The outer rear cover of a warehouse robot takes the scuffs and carries a safety bumper. Take the turning axis on the floor as datum, rear at +y. A dark inner cover, 526 mm in radius at its foot and reaching down to z = 60, carries this one by a 2 mm layer of adhesive. Above z = 110 it curves inward, at z = 194 by 33 mm at the rear and 10 mm at the sides. It must stay visible in the middle, where it has a switch panel from z = 116 to 184 and a scanner slot from z = 76 to 91, 490 mm long. Its two fixing screws, with 9.5 mm heads at x = ±263 and z = 79, must stay within reach too. The bumper is a self-adhesive half-round edge, 14 mm high, centred at z = 42; its lead goes inward at x = -354. Side panels with outer faces at x = ±415 end at y = 279. At least 20 mm must stay free above the floor. Build 800 a year.

Since adhesive carries it, the skirt needs no screws or bosses, and a plain shell will do: 3 mm ABS, vacuum formed nose up, trimmed, drilled and painted. Its sides close in by 2.5 mm toward the rear as draft.

The foot bulges 8 mm into a lip between z = 32 and 50. That gives the bumper an upright face to stick to, and puts it ahead of everything above. A 6 mm hole behind the bumper lets the lead in. The lower edge is trimmed at z = 25.

In the middle the skirt stops at z = 73, just below the scanner's slot. From x = ±298 its edges rise outward to x = ±352 at the top, with 28 mm corners, so slot, panel and screws stay free. The adhesive holds along the strip below this opening and on both corner wings. The shell starts at y = 280, 1 mm behind the side panels.

The part in CadQuery (millimetres):

```python
"""Rear skirt."""

import math
import cadquery as cq

PLAN_R, HALF_W, CORNER_R, CLEARANCE = 539, 415, 60, 25
WALL = 3
RUN_ON = 10
LIP = [(0, 32), (0, 50), (8, 59)]
WAIST, LEAN_Z, SHOULDER, SKIRT_TOP = 8, 110, 18, 194
LEDGE_Z = 202
REAR_SEAM = 280
NOSE_LEAN, NOSE_TAPER = 22, 2.5
SKIRT_EDGE_Z, SKIRT_EDGE_X, SKIRT_EDGE_R = 73, (298, 352), 28
BUMPER_Z = 42
LEAD_HOLE, LEAD_X = 6, -354


def rounded(points):
    """A polygon with round corners; a point's third number is its own radius."""
    outline = cq.Wire.makePolygon([cq.Vector(x, y, 0) for x, y, _ in points], close=True)
    shape = cq.Face.makeFromWires(outline)
    for x, y, r in points:
        if r:
            corner = min(shape.Vertices(), key=lambda v: math.hypot(v.X - x, v.Y - y))
            shape = shape.fillet2D(r, [corner])
    return shape.outerWire()


def inside(points, depth):
    """The line that runs depth to the right of a line, with mitred corners."""
    normals = [cq.Vector(b[1] - a[1], a[0] - b[0], 0).normalized() for a, b in zip(points, points[1:])]
    pairs = zip([normals[0], *normals], [*normals, normals[-1]])
    return [
        (cq.Vector(p[0], p[1], 0) + (m + n) * (depth / (1 + m.dot(n)))).toTuple()[:2]
        for p, (m, n) in zip(points, pairs)
    ]


LEAD_Y = math.sqrt(PLAN_R**2 - LEAD_X**2)
SWEEP_DEPTH = CORNER_R - 5


def plan(inset, z, set_back):
    """The plan at height z, drawn in by inset; the rear is set back, and its sides close in for draft."""
    w, r = HALF_W - inset, PLAN_R - inset
    rear_w = w - NOSE_TAPER
    front, rear = -math.sqrt(r * r - w * w), math.sqrt(r * r - rear_w**2) - set_back
    outline = (
        cq.Workplane("XY", origin=(0, 0, z))
        .moveTo(w, front)
        .lineTo(w, REAR_SEAM - RUN_ON)
        .lineTo(rear_w, rear)
        .threePointArc((0, r - set_back), (-rear_w, rear))
        .lineTo(-w, REAR_SEAM - RUN_ON)
        .lineTo(-w, front)
        .threePointArc((0, -r), (w, front))
        .close()
        .val()
    )
    corners = [v for v in outline.Vertices() if abs(v.Y) > REAR_SEAM]
    return outline.fillet2D(CORNER_R - inset, corners)


def set_in(line, depth):
    return [(*p, q[2] and q[2] - depth) for p, q in zip(inside(line, depth), line)]


def lip_runs(depth):
    """The lip's lines and arcs from the bottom up, each as rows of (inset, height, set back)."""
    knee_z = (LEAN_Z + SKIRT_TOP) / 2
    # Corner radii are negative where hollow
    line = set_in(
        [(9, CLEARANCE - RUN_ON, 0), (*LIP[0], 10), (*LIP[1], 7), (*LIP[2], -7), (WAIST, knee_z, 0)], depth
    )
    section = rounded(
        [(d, z, abs(r)) for d, z, r in line] + [(SWEEP_DEPTH, line[-1][1], 0), (SWEEP_DEPTH, line[0][1], 0)]
    )
    lip = [e for e in section.Edges() if CLEARANCE - RUN_ON / 2 < e.Center().y < LIP[2][1] + WALL]
    runs = []
    for e in sorted(lip, key=lambda e: e.Center().y):
        stations = (0, 1) if e.geomType() == "LINE" else (0, 0.3, 0.7, 1)
        points = [e.positionAt(t) for t in stations]
        runs.append(sorted([(p.x, p.y, 0) for p in points], key=lambda row: row[1]))
    return runs


def rear_hull(depth=0):
    # Lofted through plans: the rear's upper half leans further in than the front's
    curve = []
    for k in range(5):
        z = LEAN_Z + k * (LEDGE_Z - LEAN_Z) / 4
        share = (z - LEAN_Z) / (SKIRT_TOP - LEAN_Z)
        side, end = (
            math.hypot(1, 2 * share * lean / (SKIRT_TOP - LEAN_Z))
            for lean in (SHOULDER - WAIST, SHOULDER - WAIST + NOSE_LEAN)
        )
        curve.append(
            (WAIST + (SHOULDER - WAIST) * share**2 + depth * side, z, NOSE_LEAN * share**2 + depth * (end - side))
        )
    runs = lip_runs(depth)
    runs += [[runs[-1][-1], curve[0]], curve]

    lofts = [cq.Solid.makeLoft([plan(*row) for row in run]) for run in runs]
    hull = cq.Workplane(obj=lofts[0])
    for piece in lofts[1:]:
        hull = hull.union(cq.Workplane(obj=piece))
    return hull


def skirt_opening():
    """Where the silver skirt falls away to show the black band."""
    top, out = SKIRT_TOP + 0.5, SKIRT_EDGE_X[1] + 35
    half = [(SKIRT_EDGE_X[0], SKIRT_EDGE_Z), (SKIRT_EDGE_X[1], top), (out, top), (out, top + 20)]
    return (
        cq.Workplane("XZ")
        .polyline(half + [(-x, z) for x, z in half[::-1]])
        .close()
        .extrude(-(PLAN_R + RUN_ON))
        .edges("|Y")
        .filter(lambda e: abs(e.Center().x) < SKIRT_EDGE_X[1] + 1)
        .fillet(SKIRT_EDGE_R)
    )


trim = (
    cq.Workplane("XY")
    .box(2 * PLAN_R, PLAN_R + RUN_ON - REAR_SEAM, SKIRT_TOP - CLEARANCE, centered=(True, False, False))
    .translate((0, REAR_SEAM, CLEARANCE))
)
lead_hole = (
    cq.Workplane("XZ", origin=(LEAD_X, LEAD_Y, BUMPER_Z))
    .circle(LEAD_HOLE / 2)
    .extrude(25, both=True)
)

skirt = (
    rear_hull()
    .cut(rear_hull(WALL))
    .intersect(trim)
    .cut(skirt_opening())
    .cut(lead_hole)
)

result = skirt
```
